This cross shaft in a robot's wrist takes drive from a mitre gear and passes it to a spur gear. Zero is where the two axes cross; measure outward along your shaft. The driving gear, at 90°, has 26 teeth, module 2.5, 11 mm face, and the ratio is one to one. Two 15 x 32 x 9 bearings sit from 42 to 51 and from 81 to 90. The spur gear, 15 mm bore with a 5 x 5 x 14 key, sits from 91 to 108 and must be held both ways. It is a tight fit, put on last, and the bearings can't take that force. Another gear turns near the crossing point: keep clear of it up to 24.3 mm out, within 20.7 mm of your axis. The shaft goes in from outside through a 70 mm bore. Peak 23 N m, reversing, in grease. Yearly need: 1,500.

Gear and shaft are one piece of 16MnCr5, so no joint has to fit in the short space between the teeth and the first bearing. The 26 teeth measure 68.5 mm over the tips and pass the 70 mm bore. They start 23.4 mm out, so a flat front there would hit the other gear. The front is hollowed as a cone back to 31 mm instead.

Behind the teeth a 20 mm shoulder at 42 mm bears on the first bearing's inner ring and sets the mesh. The shank is ground to 15.01 mm for both bearings and the spur gear. Circlip grooves at 90 and 108 mm hold that gear. In the first groove, 14.3 mm across, 23 N m makes 40 MPa of shear.

An M6 thread in the end lets a stud and nut draw the gear on without loading the bearings. Case hardening stops short of the gear's seat, so the threaded end stays soft.

CAD program (build123d, mm):

```python
"""Bend mitre shaft."""

import math
from collections import namedtuple
from functools import cache
from build123d import *

LEAD_IN = 0.5
RAMP, RAMP_ANGLE = 1.2, 30
GRIP = 0.01  # k5, on a ground journal under a bearing
SEAT_GRIP = 0.01  # M7, off a seat whose outer ring is pressed in; shoulders, circlips or a seal locate every ring
BACKLASH = 0.05  # of the module, off each wheel's teeth
PRESSURE_ANGLE = 20
R18, R14, R38 = 9.7, 13.2, 16.7  # ISO 7 pipe threads 1/8, 1/4 and 3/8
PITCH = {3: 0.5, 4: 0.7, 5: 0.8, 6: 1, 8: 1.25, 10: 1.5, 12: 1.75, 16: 2, 20: 2.5, R18: 0.907, R14: 1.337, R38: 1.337}
TAP_DRILL = {3: 2.5, 4: 3.3, 5: 4.2, 6: 5, 8: 6.8, 10: 8.5, 12: 10.2, 16: 14, 20: 17.5, R18: 8.8, R14: 11.8, R38: 15.25}
COUNTERBORE = {5: 10, 6: 11, 8: 14, 10: 17.5, 12: 20, 16: 26, 20: 40}
CIRCLIPS = {15: (14.3, 1, 20), 25: (23.9, 1.2, 31), 35: (33, 1.5, 42)}  # DIN 471: groove, thickness, outside
Key = namedtuple("Key", "w h length sunk")  # DIN 6885; KEY_TUBE is of the low form
KEY_15 = Key(5, 5, 14, 3)
KEY_TUBE = Key(6, 4, 14, 2.5)
SPLINE_MODULE = 1
SPLINE_ANGLE = 25
HOB_ROOM = 11  # the neck behind a spline


def polar(r, angle):
    return r * math.cos(math.radians(angle)), r * math.sin(math.radians(angle))


def corners(w, h, u=0, v=0):
    return [(u + i * w / 2, v + j * h / 2) for i, j in ((-1, -1), (1, -1), (1, 1), (-1, 1))]


def facing(way, x=0, y=0, z=0):
    """The plane through a point that looks along +X ... -Z."""
    normal = tuple(int(way[0] + "1") * (way[1] == axis) for axis in "XYZ")
    return Plane((x, y, z), x_dir=(0, 1, 0) if way[1] == "X" else (1, 0, 0), z_dir=normal)


Holes = namedtuple("Holes", "kind plane spots steps through ramp", defaults=[None])
CENTRE = [(0, 0)]


def tapped(plane, spots, m, depth, through=False):
    return Holes("tap", plane, spots, [(m, depth)] + [(TAP_DRILL[m], depth + 2 * PITCH[m])] * (not through), through)


Turned = namedtuple("Turned", "start outside inside", defaults=[()])
Teeth = namedtuple("Teeth", "module count z0 z1")
Keyway = namedtuple("Keyway", "key bore z0 z1")


def spline_teeth(spline):
    return Teeth(SPLINE_MODULE, spline.d // SPLINE_MODULE - 2, spline.z0, spline.z1)


def grooved(d, end, clips, tight=math.inf):
    """The steps of a plain shaft with a circlip groove beginning at each of clips; beyond tight it is a press seat."""
    groove, thick, _ = CIRCLIPS[d]
    return [step for z in clips for step in ((d + GRIP * (z > tight), z - 0.05), (groove, z + thick + 0.05))] + [(d + GRIP * (end > tight), end)]


SPUR_MODULE, SPUR_SMALL, SPUR_LARGE = 2, 33, 49
SPUR_CENTRES = SPUR_MODULE * (SPUR_SMALL + SPUR_LARGE) // 2
CROSS_Y = -2 * SPUR_CENTRES  # the cross shafts, behind the wrist centre
ROLL_FACE_Y = -224  # where the driving gear's hub ends, behind the wrist centre
Shaft = namedtuple("Shaft", "d bore start end clips key key_z spline tight", defaults=[math.inf])
Mitre = namedtuple("Mitre", "module count face front back")
TWIST_MITRE, BEND_MITRE = Mitre(2.5, 18, 10, 16, 31), Mitre(2.5, 26, 11, 31, 42)
SHAFT_END = 112
SHAFT_CLIPS = (90, 108)
SHAFT_KEY = 99.5
KEYED_SHANK = Shaft(15, 0, 0, SHAFT_END, SHAFT_CLIPS, KEY_15, SHAFT_KEY, None, 0)
DRAW_THREAD = tapped(facing("+Z", z=SHAFT_END), CENTRE, 6, 12)  # in each keyed shank: a stud and nut draw the spur gear on by it, so that no bearing carries the press fit's force
BEND_PINION_END = CROSS_Y - ROLL_FACE_Y


def polygon(points, r=0):
    """A face through (x, y) or (x, y, corner radius), looking along +z."""
    face = Face(Wire.make_polygon([p[:2] for p in points]))
    for p in points:
        if radius := p[2] if len(p) > 2 else r:
            face = face.fillet_2d(radius, [face.vertices().sort_by_distance((*p[:2], 0))[0]])
    return face if face.normal_at().Z > 0 else -face


def spun(points, plane=Plane.XY):
    """The solid that an outline of (radius, z[, corner radius]) sweeps round the plane's z."""
    return plane.location * Solid.revolve(Plane.XZ.location * polygon(points), 360, Axis.Z)


def slab(face, plane, z0, z1, mode=Mode.ADD, taper=0):
    """Extrudes a flat outline, laid on the plane, from z0 to z1."""
    extrude(plane.offset(z0).location * face, amount=z1 - z0, dir=plane.z_dir, taper=taper, mode=mode)


def disc(d, u=0, v=0):
    return Pos(u, v) * Face(Wire.make_circle(d / 2))


def oblong(w, h, r=0, u=0, v=0):
    return polygon(corners(w, h, u, v), r)


def flank(start, steps, inside=False):
    """The (radius, z) line of a row of steps, with a lead-in on each edge that stands out; circlip grooves and screw holes stay sharp."""
    way, points, z0 = -1 if inside else 1, [], start
    for k, (d, z1) in enumerate(steps):
        r, cuts = d / 2, []
        for other in (k - 1, k + 1):
            drop = way * (r - steps[other][0] / 2) if 0 <= other < len(steps) else math.inf
            beyond = steps[:k] if other < k else steps[k + 1:]
            cuts.append(LEAD_IN if drop > 1.2 and all(way * (e - d) < 0 for e, _ in beyond) and not (inside and d <= COUNTERBORE[8]) else 0)
        points += [(r - way * cuts[0], z0)] * bool(cuts[0]) + [(r, z0 + cuts[0]), (r, z1 - cuts[1])] + [(r - way * cuts[1], z1)] * bool(cuts[1])
        z0 = z1
    return points


def hole_outline(holes):
    """(radius, z) of one hole: seats have a lead-in at the mouth, blind holes end in the drill's point."""
    points, top = [(0, 0)], 0
    for k, (d, depth) in enumerate(holes.steps):
        lead = drop = LEAD_IN * (holes.kind in ("bore", "ream") and not top)
        if k == holes.ramp:
            lead, drop = RAMP, RAMP / math.tan(math.radians(RAMP_ANGLE))
        points += [(d / 2 + lead, -top)] * bool(lead) + [(d / 2, -top - drop), (d / 2, -depth)]
        top = depth
    return points + [(0, -top - (0 if holes.through else 0.3 * holes.steps[-1][0]))]


def cut_holes(patterns):
    for holes in patterns:
        tool = spun(hole_outline(holes))
        add([holes.plane.location * Pos(u, v) * tool for u, v in holes.spots], mode=Mode.SUBTRACT)


def tooth_half_angle(module, count, r, pressure_angle=PRESSURE_ANGLE):
    """Half the angle, in degrees, that an involute tooth spans at radius r."""
    alpha = math.radians(pressure_angle)
    roll = math.acos(min(1, module * count / 2 * math.cos(alpha) / r))
    return math.degrees((math.pi / 2 - BACKLASH) / count + math.tan(alpha) - alpha - math.tan(roll) + roll)


@cache
def gear_face(module, count, pressure_angle=PRESSURE_ANGLE):
    """An involute spur wheel, with a tooth on +x."""
    pitch_r = module * count / 2
    root, tip = pitch_r - 1.25 * module, pitch_r + module
    foot = max(root, pitch_r * math.cos(math.radians(pressure_angle)))
    radii, edges = (foot, (foot + tip) / 2, tip), []
    for k in range(count):
        at = lambda r, side, k=k: polar(r, 360 * k / count + side * tooth_half_angle(module, count, r, pressure_angle))
        for side in (-1, 1):
            edges.append(Edge.make_three_point_arc(*(at(r, side) for r in radii)))
            edges += [Edge.make_line(at(root, side), at(foot, side))] if foot > root else []
        edges.append(Edge.make_three_point_arc(at(tip, -1), at(tip, 0), at(tip, 1)))
        edges.append(Edge.make_line(at(root, 1), at(root, -1, k + 1)))
    face = Face(Wire(edges))
    return face if face.normal_at().Z > 0 else -face


def cut_teeth(teeth, pressure_angle=PRESSURE_ANGLE):
    gaps = disc(teeth.module * (teeth.count + 4)) - gear_face(teeth.module, teeth.count, pressure_angle)
    slab(gaps, Plane.XY, teeth.z0, teeth.z1, Mode.SUBTRACT)


def keyway_depth(keyway):
    """From the axis to the keyway's floor."""
    return keyway.bore / 2 + keyway.key.h - keyway.key.sunk + 0.3


def cut_keyway(keyway):
    depth = keyway_depth(keyway)
    slab(oblong(depth, keyway.key.w, 0, depth / 2), Plane.XY, keyway.z0, keyway.z1, Mode.SUBTRACT)


def key_face(key):
    with BuildSketch() as outline:
        SlotOverall(key.length, key.w, rotation=90)
    return outline.sketch.face()


def cut_keyseat(key, d, z):
    slab(key_face(key), facing("+X", z=z), d / 2 - key.sunk, d / 2 + 1, Mode.SUBTRACT)


def shaft_blank(s):
    """A spline stands between a nose, which finds the hub, and a neck for the hob; both lie just under its roots."""
    steps, neck = grooved(s.d, s.end, s.clips, s.tight), s.spline and s.spline.d - 4.6 * SPLINE_MODULE
    if s.spline and s.spline.z0 < s.clips[0]:
        steps = [(neck, s.spline.z0), (s.d, s.spline.z1), (neck, s.spline.z1 + HOB_ROOM), *steps]
    elif s.spline:
        d = steps.pop()[0]
        steps += [(d, s.spline.z0 - HOB_ROOM), (neck, s.spline.z0), (s.spline.d, s.spline.z1), (neck, s.end)]
    return Turned(s.start, steps, [(s.bore, s.end)] * bool(s.bore))


def cut_drives(s):
    if s.key:
        cut_keyseat(s.key, s.d, s.key_z)
    if s.spline:
        cut_teeth(spline_teeth(s.spline), SPLINE_ANGLE)
    if s is KEYED_SHANK:
        cut_holes([DRAW_THREAD])


def mitre_point(m, height, share=1.0):
    """(radius, z) on the back cone, height above the pitch cone; share draws it toward the apex."""
    r = m.module * m.count / 2
    return (r + height / math.sqrt(2)) * share, (r - height / math.sqrt(2)) * share


def mitre_toe(m):
    return 1 - m.face / (m.module * m.count / math.sqrt(2))


def mitre_flank(m):
    """Root, middle and tip of the +y flank of a tooth gap that lies on +x, at the heel (Tredgold's involute)."""
    count, points = m.count * math.sqrt(2), []
    for height in (-1.2 * m.module, 0, 1.1 * m.module):
        r, z = mitre_point(m, height)
        angle = 180 / m.count - tooth_half_angle(m.module, count, m.module * count / 2 + height) * math.sqrt(2)
        points.append(Vector(*polar(r, angle), z))
    return points


def mitre_head(m):
    """(radius, z) of the blank from the rim of its front face over the teeth to the foot of the back cone."""
    toe, under = mitre_toe(m), -2 * m.module
    tip_r, tip_z = mitre_point(m, m.module, toe)
    return [(tip_r - (m.front - tip_z), m.front), (tip_r, tip_z), mitre_point(m, m.module), mitre_point(m, under)]


def cut_mitre_teeth(m):
    sections = []
    for share in (mitre_toe(m) - 0.08, 1.04):
        right = [p * share for p in mitre_flank(m)]
        left = [Vector(p.X, -p.Y, p.Z) for p in right]
        sections.append(Wire([Edge.make_spline(right, parameters=[0, 0.5, 1]), Edge.make_line(right[2], left[2]), Edge.make_spline(left[::-1], parameters=[0, 0.5, 1]), Edge.make_line(left[0], right[0])]))
    gap = Solid.make_loft(sections, ruled=True)
    add([Rot(Z=360 * (k + 0.5) / m.count) * gap for k in range(m.count)], mode=Mode.SUBTRACT)


def mitre_outlines(m, shank=None):
    """Outside and inside (radius, z) of a mitre gear's blank, both from front to back."""
    head = mitre_head(m)
    heel_z = head[-1][1]
    if shank:
        return [*head[1:], (14, heel_z), (14, m.back - 1), (10, m.back - 1), (10, m.back), (7.5 + GRIP / 2, m.back), *flank(m.back, shaft_blank(shank).outside)[2:]], [head[1], head[0], (0, m.front)]
    if m is TWIST_MITRE:
        return [*head[1:], (14, heel_z), (14, m.back - 1), (10, m.back - 1), (10, m.back)], [head[1], head[0], *flank(m.front, [(15 - SEAT_GRIP, m.back)], True)]
    return [*head[1:], (19.5, heel_z), (19.5, BEND_PINION_END - 1), (16, BEND_PINION_END - 1), (16, BEND_PINION_END)], [head[1], head[0], *flank(m.front, [(32 - SEAT_GRIP, m.front + 9), (25 - SEAT_GRIP, BEND_PINION_END)], True)]


MITRE_KEYWAYS = {TWIST_MITRE: Keyway(KEY_15, 15, TWIST_MITRE.front, TWIST_MITRE.back), BEND_MITRE: Keyway(KEY_TUBE, 25, BEND_MITRE.front + 9, BEND_PINION_END)}
m = BEND_MITRE
shank = KEYED_SHANK

outside, inside = mitre_outlines(m, shank)
with BuildPart() as part:
    add(spun(outside + ([(0, shank.end)] if shank else []) + inside[:0:-1]))
    cut_mitre_teeth(m)
    if shank:
        cut_drives(shank)
    else:
        cut_keyway(MITRE_KEYWAYS[m])

result = part.part
```
